- Needed: 50,000 a year, one for each servo, as the shaft and pinion of a middle gear.
- Two brass bushes, bore 2.0 mm and 1.6 mm deep, face each other. Datum: the lower bush's face, z up. The upper bush's face is at z 4.95.
- Drives a wheel of 48 teeth, module 0.3, 25°, shift −0.3, at z 2.4 to 4.7, centres 9.0 mm. Reduction 4:1.
- Carries a cup-shaped wheel by its 1.8 mm web, at z 0.1 to 1.9. The web's hole will be cut to suit. The cup's teeth take about 25 N at z −3.95.
- At stall it passes 0.17 N m, and its teeth push with 85 N.
- Up to 973 rpm both ways, greased.

With 12 teeth of module 0.3 the roots lie on 3.03 mm. A bore for a 2 mm pin would leave 0.5 mm of metal under teeth that push with 85 N, so the part is solid and turns on its own pivots.

- The pivots are 1.97 mm, 0.03 mm free in the bushes, and 1.5 mm long. The upper one carries at most 77 N: 64 from the teeth and 13 from the cup's overhang. Bending at its root is about 85 MPa.
- The teeth see about 123 MPa over face and module, some three times that at the root, and four times the wheel's number of contacts. 42CrMo4 is hobbed soft and hardened to 48 HRC, and the pivots are then ground.
- The toothed part is 2.9 mm long and covers the mating wheel.
- Below it, 1.9 mm is turned to 3.9 mm, leaving stumps of the teeth that drive the cup's web. They stand 0.1 mm past it as a thrust face.

The model, in build123d:

```python
"""Pinion 2."""

from math import acos, cos, degrees, pi, radians, sin, tan
from typing import NamedTuple
from build123d import *

LEAD_IN = 0.3


class Gear(NamedTuple):
    module: float
    teeth: int
    shift: float
    face: float
    angle: float = 20
    backlash: float = 0.02  # taken off this gear's teeth

    @property
    def pitch_r(self):
        return self.module * self.teeth / 2

    @property
    def tip_r(self):
        return self.pitch_r + self.module * (1 + self.shift)

    @property
    def root_r(self):
        return self.pitch_r - self.module * (1.25 - self.shift)

    @property
    def base_r(self):
        return self.pitch_r * cos(radians(self.angle))

    def half_angle(self, r):
        """Half a tooth's thickness at a radius, in radians."""
        alpha, roll = radians(self.angle), acos(min(self.base_r / r, 1))
        thickness = self.module * (pi / 2 + 2 * self.shift * tan(alpha)) - self.backlash
        return thickness / (2 * self.pitch_r) + tan(alpha) - alpha - (tan(roll) - roll)


class Stub(NamedTuple):
    """A pinion's end, turned down to stumps of its teeth, and the bore of the wheel that is broached to take them."""
    gear: Gear
    d: float
    bore: float
    length: float


PINION_2 = Gear(0.3, 12, 0.3, 2.9, 25, 0.01)
PIVOT_D, PIVOT_L = 1.97, 1.5  # pinion 2 is too small for a bore: it is cut on its shaft, which runs in two bushes
BREAK = 0.1
THRUST = 0.1
CUP_T = 1.8
STUB_2 = Stub(PINION_2, 3.9, 3.4, CUP_T + THRUST)
ON_FLOOR = (Align.CENTER, Align.CENTER, Align.MIN)


def polar(r, angle):
    return r * cos(angle), r * sin(angle)


def toothed(plane, gear):
    """An involute outline with a tooth on +x."""
    tip_r, foot_r = gear.tip_r, max(gear.base_r, gear.root_r + 0.4 * gear.module)
    radii = [foot_r + (tip_r - foot_r) * (k / 4) ** 1.5 for k in range(5)]
    pitch, foot, tip = 2 * pi / gear.teeth, gear.half_angle(foot_r), degrees(gear.half_angle(tip_r))
    with BuildLine() as tooth:
        for side in (-1, 1):
            Spline([polar(r, side * gear.half_angle(r)) for r in radii])
        CenterArc((0, 0), tip_r, -tip, 2 * tip)
        ThreePointArc(polar(foot_r, foot), polar(gear.root_r, pitch / 2), polar(foot_r, pitch - foot))
    with BuildSketch(plane) as sketch:
        make_face([edge.rotate(Axis.Z, degrees(k * pitch)) for k in range(gear.teeth) for edge in tooth.edges()])
    return sketch.sketch


def half_section(points):
    """A turned piece's section, from (radius, height) points."""
    with BuildSketch(Plane.XZ) as sketch:
        Polygon(*points, align=None)
    return sketch.sketch


def stub_profile(stub):
    """A pinion's blank as (radius, height), from the stub's end to the far face."""
    r, tip_r = stub.d / 2, stub.gear.tip_r
    return [(r - BREAK, 0), (r, 2 * BREAK), (r, stub.length), (tip_r, stub.length), (tip_r, stub.length + stub.gear.face)]


def toothed_stub(stub):
    """Teeth from end to end, turned down where the wheel sits."""
    beyond = stub.gear.tip_r + LEAD_IN
    turned_off = half_section([*stub_profile(stub)[:3], (beyond, stub.length), (beyond, 0)])
    with BuildPart(mode=Mode.PRIVATE) as part:
        extrude(toothed(Plane.XY, stub.gear), stub.length + stub.gear.face)
        revolve(turned_off, Axis.Z, mode=Mode.SUBTRACT)
    return part.part


with BuildPart() as part:
    with Locations((0, 0, -PIVOT_L)):
        Cylinder(PIVOT_D / 2, STUB_2.length + PINION_2.face + 2 * PIVOT_L, align=ON_FLOOR)
    chamfer(part.edges().filter_by(GeomType.CIRCLE), 2 * BREAK)
    add(toothed_stub(STUB_2))

result = part.part
```
